Fingers cannot reach between SFP+ plugs that stand 14.25 mm apart, so each plug needs a handle in front of the row. x runs rearward from the cage's mouth, z up from the nose face opposite the latch.

- It joins a steel slider's tail: a channel 11.2 wide and 0.46 thick, its deck at z = 8.54 to 9 and its sides turned down to z = 6, ending at x = 15, with two round ears 2.4 across at y = ±3.3 and two 1 mm holes at x = 14.6, y = ±3.3.
- The cable's round boot lies in the way, axis z = 3.1. It tapers from 7.8 across at x = 11 to 6 at x = 43.5. The grip must lie on its far side, at about z = -1.
- It moves 1.8 without touching the boot.
- Width at most 14; end within 90 of the cage's mouth.
- Pull up to 12.5 N, 0 to 70 °C.
- 200,000 a year.

To get from one side of the boot to the other, the tab splits into a fork and slopes down at 30°, with the cable passing through its eye. The eye is 9.8 mm wide at x = 22, but there the fork has only come down to the boot's top. From there to x = 34 it passes the boot's sides, and the narrowing eye leaves 0.8 mm at the least. Behind the eye, the tab as drawn runs 0.45 mm below the boot.

These gaps hold only until the tab is pulled. The ring lies 9.7 mm below the slider's deck, so the fork bears 12.5 x 9.7 = 121 N·mm on a section modulus of 2 x 1.9 x 0.8²/6 = 0.41 mm³, or about 300 MPa. PA6 cannot hold its shape at that: the fork straightens, and the tab rises against the boot, which it must not touch. Before it is made, the eye must run on to x = 48, still 8 mm wide where the boot ends at 43.5, and the slope must ease to 19°. The pulled tab then bears on the cable behind the boot. The ring moves 11.5 mm back and ends at x = 69.6, within the 90. A pull test must show that the boot stays clear.

The fork is about 13.8 mm wide, just inside the limit. Its 0.8 mm thick sides narrow to about 1.9 mm: 12.5/(2 x 1.9 x 0.8) = 4.1 MPa in plain tension.

PA6 V0 is moulded on the slider's tail. It flows through the two holes and round the ears, in a root 1.6 mm thick, so the joint needs no fastener.

The ring is 13.6 mm across and its opening 9.6 mm. An adult fingertip is some 16 to 20 mm wide, so the ring is pinched between finger and thumb, whose pads sink into the opening; the port spacing allows little more. The rim is 2 mm wide and 2 mm high, with its edges rounded by 0.5 mm for the fingers, because a pull also bends it into an oval. A rim 1 mm round would have only 8 MPa in plain tension, but pulled at the middle of its rear, it would bear 12.5 x 6.3/π = 25 N·mm on a section modulus of π x 1³/32 = 0.098 mm³, or about 255 MPa, and PA6 yields at 40 to 80 MPa. The 2 mm rim bears 12.5 x 5.8/π = 23 N·mm on 1.16 mm³, or 20 MPa. Its opening is still enough for a pinch. The ring must be pull-tested too. The model below doesn't have the fork's changes yet: it still has the short eye, the 30° slope and the ring in its old place.

CAD program (OpenSCAD, mm):

```openscad
// SFP pull tab.

$fn = 96;

SIDES = [1, -1];
FIT = 0.1;  // locating clearance, to each side
S_LOW = -1.5;
S_HIGH = 9.95;
S_BLOCK_W = 14;
S_BAY_ROOF = 9.1;
S_NECK_TOP = 6;
S_T = 0.46;
S_BEND_R = 0.46;
S_SLIDER_W = 11.2;
S_SLIDER_TOP = S_BAY_ROOF - FIT;
S_SLIDER_END = 15;
S_WINDOW_END = 12.5;
EAR_Y = 3.3;
EAR_D = 2.4;
KEY_X = 14.6;
KEY_D = 1;
S_TAB_T = 0.8;
S_ROOT_T = 1.6;
S_ROOT_X = [13.9, 16.7];
S_KNEE_X = 18.5;
S_TAB_SLOPE = 30;
S_TAB_LOW = -0.95;
S_RING_X = 51.3;
S_RING_R = 5.8;
S_RING_RIM = 2;
S_RING_EDGE = 0.5;
S_FORK = [[S_ROOT_X[0], 5.9], [22, 6.9], [34, 5.2], [42, 2.4], [45.7, 2.6]];  // within SFF-8432's 14, for ports 14.25 apart
S_EYE = [[15.5, 0], [17, 3.1], [22, 4.9], [29, 4.4], [34.5, 2.6], [36.5, 0]];
S_TAB_TOP = S_SLIDER_TOP - S_T / 2;
S_KNEE_R = 5;
S_SLOPE_END = S_KNEE_X + (S_TAB_TOP - S_TAB_LOW) / tan(S_TAB_SLOPE);

eps = 0.01;
SPLINE_STEPS = 24;  // to each span
ARC_STEPS = 10;

function reverse(p) = [for (i = [len(p) - 1 : -1 : 0]) p[i]];
function flip(p) = [for (q = p) [q[0], -q[1]]];

// Points along an arc about c, from angle a to angle b
function arc(c, r, a, b) =
    [for (i = [0 : ARC_STEPS])
        let (t = a + (b - a) * i / ARC_STEPS) c + r * [cos(t), sin(t)]];

// Tangent at the first point of the cubic through the first four
function end_tangent(p) =
    let (
        a = norm(p[1] - p[0]),
        b = a + norm(p[2] - p[1]),
        c = b + norm(p[3] - p[2])
    )
    (p[1] - p[0]) * b * c / (a * (b - a) * (c - a))
    - (p[2] - p[0]) * a * c / (b * (b - a) * (c - b))
    + (p[3] - p[0]) * a * b / (c * (c - a) * (c - b));

// Tangents from point i on that keep the curvature continuous, for spans h long
function tangents(p, h, end, c, d, i = 1) =
    i == len(p) - 1 ? [end] :
    let (
        w = 2 * (h[i - 1] + h[i]) - h[i] * c,
        pull = 3 * (h[i] / h[i - 1] * (p[i] - p[i - 1]) + h[i - 1] / h[i] * (p[i + 1] - p[i])),
        ci = h[i - 1] / w,
        di = (pull - h[i] * d) / w,
        rest = tangents(p, h, end, ci, di, i + 1)
    )
    concat([di - ci * rest[0]], rest);

// Cubic spline through p, with its tangents at both ends; leaves out the last point
function spline(p, start, end) =
    let (
        h = [for (i = [0 : len(p) - 2]) norm(p[i + 1] - p[i])],
        m = concat([start], tangents(p, h, end, 0, start))
    )
    [for (i = [0 : len(p) - 2], k = [0 : SPLINE_STEPS - 1])
        let (s = k / SPLINE_STEPS, u = 1 - s)
        p[i] * (1 + 2 * s) * u * u + p[i + 1] * (3 - 2 * s) * s * s
        + h[i] * s * u * (m[i] * u - m[i + 1] * s)];

// Section of a block along the slider's end, with its two upper edges rounded
module arch(width, top, r) {
    hull() {
        translate([-width / 2, S_NECK_TOP])
            square([width, top - r - S_NECK_TOP]);
        for (s = SIDES)
            translate([s * (width / 2 - r), top - r])
                circle(r);
    }
}

// Plan of round bosses or holes through the slider's deck, d across
module pins(x, d) {
    for (s = SIDES)
        translate([x, EAR_Y * s])
            circle(d = d);
}

// The end of the slider's channel, which the pull tab holds
module slider_end() {
    intersection() {
        rotate([90, 0, 90])
            linear_extrude(S_ROOT_X[1])
                difference() {
                    arch(S_SLIDER_W, S_SLIDER_TOP, S_BEND_R + S_T);
                    arch(S_SLIDER_W - 2 * S_T, S_SLIDER_TOP - S_T, S_BEND_R);
                }
        // The channel runs on into the pull tab, where two ears steady it and two holes key it
        translate([0, 0, S_LOW])
            linear_extrude(S_HIGH - S_LOW)
                difference() {
                    union() {
                        translate([S_WINDOW_END, -S_BLOCK_W / 2])
                            square([S_SLIDER_END - S_WINDOW_END, S_BLOCK_W]);
                        pins(S_SLIDER_END, EAR_D);
                    }
                    pins(KEY_X, KEY_D);
                }
    }
}

// The fork slopes from above the boot to under the cable
half = S_TAB_T / 2;
bend_r = S_KNEE_R + half;
bend_run = bend_r * tan(S_TAB_SLOPE / 2);
knee = [S_KNEE_X - bend_run, S_TAB_TOP - bend_r];
foot = [S_SLOPE_END + bend_run, S_TAB_LOW + bend_r];

// Upper (side 1) or lower (side -1) line of the tab, seen from its side
function tab_line(side) = concat(
    [[S_ROOT_X[0] - eps, S_TAB_TOP + side * half]],
    arc(knee, bend_r + side * half, 90, 90 - S_TAB_SLOPE),
    arc(foot, bend_r - side * half, 270 - S_TAB_SLOPE, 270),
    [[S_RING_X, S_TAB_LOW + side * half]]
);

module tab() {
    rotate([90, 0, 0])
        linear_extrude(2 * S_BLOCK_W, center = true) {
            polygon(concat(tab_line(1), reverse(tab_line(-1))));
            // root
            translate([S_ROOT_X[0] - eps, S_TAB_TOP - S_ROOT_T / 2])
                square([S_ROOT_X[1] - S_ROOT_X[0] + eps, S_ROOT_T]);
        }
}

module fork() {
    side = concat(
        spline(S_FORK, end_tangent(S_FORK), -end_tangent(reverse(S_FORK))),
        [S_FORK[len(S_FORK) - 1]]
    );
    polygon(concat(side, reverse(flip(side))));
}

module eye() {
    start = end_tangent(S_EYE);
    back = flip([for (i = [len(S_EYE) - 2 : -1 : 0]) S_EYE[i]]);
    polygon(spline(concat(S_EYE, back), start, start));
}

module ring_hole() {
    translate([S_RING_X, 0])
        circle(S_RING_R);
}

// The rim is as high as it is wide, so that a pull at its rear doesn't bend it for good
module ring() {
    translate([S_RING_X, 0, S_TAB_LOW])
        rotate_extrude()
            translate([S_RING_R, 0])
                offset(r = S_RING_EDGE, $fn = 32)
                    square(S_RING_RIM - 2 * S_RING_EDGE, center = true);
}

difference() {
    union() {
        intersection() {
            tab();
            translate([0, 0, S_LOW])
                linear_extrude(S_HIGH - S_LOW)
                    difference() {
                        fork();
                        eye();
                        ring_hole();
                    }
        }
        ring();
    }
    slider_end();
}
```
